The forward bottom of a planing survey boat is a thin plastic skin that slams on waves. A rib on each side has to stiffen it between keel and chine. Dimensions are from the stern (x), the centreline (y) and the lowest point (z).

1. The rib's middle plane is at y = 150 mm.
2. It runs from a bulkhead's face at x = 543 mm to a frame's face at x = 840 mm, and is bonded to both.
3. The skin's inner face below it is at z of about 51 mm at x = 543, 61 mm at x = 690 and 86 mm at x = 840. It rises outboard, by 13 degrees aft and 28 degrees forward.
4. Slam load: 130 N, spread along the length.
5. Bilge water must pass it near its aft end, where the bay drains.
6. Two a boat, 300 a year.

A rib on edge gives the most stiffness for its mass, and a flat one can be cut by laser. I use 3 mm ABS, which bonds to the skin.

The lower edge is a curve that follows the hull. It is cut for the rib's outboard face, where the skin is higher, so the inboard side has a small wedge of room for glue. The upper edge is straight. That makes the rib about 24 mm high at its ends and 32 mm in the middle, where bending is greatest.

A half-round limber hole of 8 mm radius is cut in the lower edge, 37 mm from the aft end. It is the weakest section, with about 19 mm left. The moment there is 2.1 N m, so the stress is 2,100 / (3 x 19² / 6) = about 12 MPa, which ABS bears well.

The part in CadQuery (millimetres):

```python
"""Fore bilge stringer."""

import math
import cadquery as cq

HULL_WALL = 3
DEADRISE = 7.5
KEEL_AFT = 26
BOTTOM = [(0, KEEL_AFT, DEADRISE), (280, KEEL_AFT, DEADRISE), (400, 22, 9.5), (580, 12, 14), (740, 6, 21), (860, 4, 29), (905, 6, 32),
          (938, 19, 33), (978, 66, 30), (1018, 112, 24), (1060, 140, 14)]  # x, height of the keel, deadrise
BOND = 0.15  # least glue line of the bonded pieces; the adhesive fills gaps and is run into a fillet
PANEL_T = 3
FORE_BULKHEAD = 540
BILGE_Y = 150
RIB_H = 25
BOW_FRAME = 840


def tan(degrees):
    return math.tan(math.radians(degrees))


def through(rows, x):
    """The row at x, on curves through the given rows that never overshoot them."""
    k = max(i for i in range(len(rows) - 1) if rows[i][0] <= max(x, 0))
    step, row = rows[k + 1][0] - rows[k][0], []
    t = (x - rows[k][0]) / step
    for i in range(1, len(rows[0])):
        rates = [(b[i] - a[i]) / (b[0] - a[0]) for a, b in zip(rows, rows[1:])]
        slopes = [rates[0], *(2 * p * q / (p + q) if p * q > 0 else 0 for p, q in zip(rates, rates[1:])), rates[-1]]
        row.append((1 - t) ** 2 * ((1 + 2 * t) * rows[k][i] + t * step * slopes[k]) + t * t * ((3 - 2 * t) * rows[k + 1][i] + (t - 1) * step * slopes[k + 1]))
    return row


def bottom_z(x, y, depth=0):
    """Height of the bottom's flank, depth under the outer skin."""
    def z(at):
        keel, deadrise = through(BOTTOM, at)
        return keel + abs(y) * tan(deadrise)
    return z(x) + depth * math.hypot(1, tan(through(BOTTOM, x)[1]), z(x + 0.5) - z(x - 0.5))


def stringer(aft, fore, y, top):
    """Lies flat: its y is the boat's z. top: its upper edge, from fore to aft."""
    edge = [(x, bottom_z(x, y + PANEL_T / 2, HULL_WALL + BOND)) for x in (aft + (fore - aft) * k / 8 for k in range(9))]
    return (
        cq.Workplane("XY")
        .spline(edge)
        .polyline(top, includeCurrent=True)
        .close()
        .extrude(PANEL_T)
        .pushPoints([edge[1]])
        .circle(8)  # limber hole
        .cutBlind(PANEL_T)
    )


aft = FORE_BULKHEAD + PANEL_T
fore = BOW_FRAME

result = stringer(aft, fore, BILGE_Y, [(x, round(bottom_z(x, BILGE_Y, HULL_WALL)) + RIB_H) for x in (fore, aft)])
```
